A robot's tool flange turns in one slim crossed roller bearing at the front of the wrist. This part centres that bearing on the wrist. Distances run forward from the wrist's front face.

- Wrist: 106 mm H7 bore, 6 mm deep, and eight M3 threads on a 118 mm circle, the first at 22.5°. Its front is 128 mm across.
- Bearing: 80 × 96 × 8 mm, from −2 to 6 mm. Its outer ring must be clamped.
- Seal carrier in front: back face at 5 mm, with a shoulder that presses on the bearing at 6 mm. Its M3 screws pass through this part.
- A ring gear turns behind, reaching −4.5 mm. Its 85 mm collar reaches forward to the bearing's inner ring.
- Tilting load: up to 90 N m.
- Grease behind; 2,000 a year.

Everything here is round and on one axis, so I turn the ring from 6061-T6 tube and drill eight 3.4 mm holes on the 118 mm circle. Aluminium matches the wrist's light build.

A spigot of 105.98 mm, h7, enters the wrist's bore by 4 mm and stops 0.5 mm short of the ring gear. Inside, a 96 mm H7 seat takes the bearing, and behind it a shoulder narrows to 91 mm. That supports 2.5 mm of the outer ring and stays 3 mm clear of the gear's 85 mm collar.

The front face ends at 4.8 mm, while the seal carrier starts at 5. This 0.2 mm gap matters: the screws then pull the carrier onto the bearing and not onto this ring, so the outer ring is truly clamped. Left bare, this gap and the joint on the wrist's face would let grease creep out, so I seal both with liquid gasket, a neutral-curing silicone, inside the circle of screw holes. In the gap, a 1 mm bead laid on a 105 mm circle spreads about 4 mm wide, which keeps it some 2.5 mm off the bearing. The wrist's face gets a thin film. The screws are tightened while both are wet, so that the silicone can't hold the carrier off the bearing. Outside, the ring is 128 mm across, flush with the wrist, which leaves 16 mm of section round the bearing for the screw holes.

CAD program (CadQuery, mm):

```python
"""Flange bearing housing. Z points forward, and the wrist's front face lies at Z = 83."""

import cadquery as cq

EDGE = 0.3
SLIP = 0.02
NIP = 0.2  # gap under a cap or gear, so that its screws clamp the bearing's ring
CLEAR = {3: 3.4}
RING_R = 64
RING_FACE = 83
GEAR_ROOM = 106
FLANGE_BEARING = (80, 96, 8)
FLANGE_BEARING_X = 81
RING_PCD = 118
RING_BACK = 78.5
FLANGE_SPLIT = 88  # the seal carrier's back face; liquid gasket fills the gap under it, and seals the joint on the wrist's face

back = RING_BACK + 0.5
front = FLANGE_SPLIT - NIP
bore_r = 91 / 2
seat_r = FLANGE_BEARING[1] / 2
spigot_r = (GEAR_ROOM - SLIP) / 2

profile = [
    (spigot_r, back),
    (spigot_r, RING_FACE),
    (RING_R, RING_FACE),
    (RING_R, front),
    (seat_r, front),
    (seat_r, FLANGE_BEARING_X),
    (bore_r, FLANGE_BEARING_X),
    (bore_r, back),
]


def is_outer_corner(edge):
    """All rims but the inside corners of the bearing's seat and of the spigot."""
    return not (back + 1 < edge.Center().z < front - 1 and bore_r + 1 < edge.radius() < RING_R - 1)


result = (
    cq.Workplane("XZ")
    .polyline(profile)
    .close()
    .revolve(360, (0, 0, 0), (0, 1, 0))
    .edges("%CIRCLE")
    .filter(is_outer_corner)
    .chamfer(EDGE)
    .faces(">Z")
    .workplane(origin=(0, 0, 0))
    .polarArray(RING_PCD / 2, 22.5, 360, 8)
    .hole(CLEAR[3])
)
```
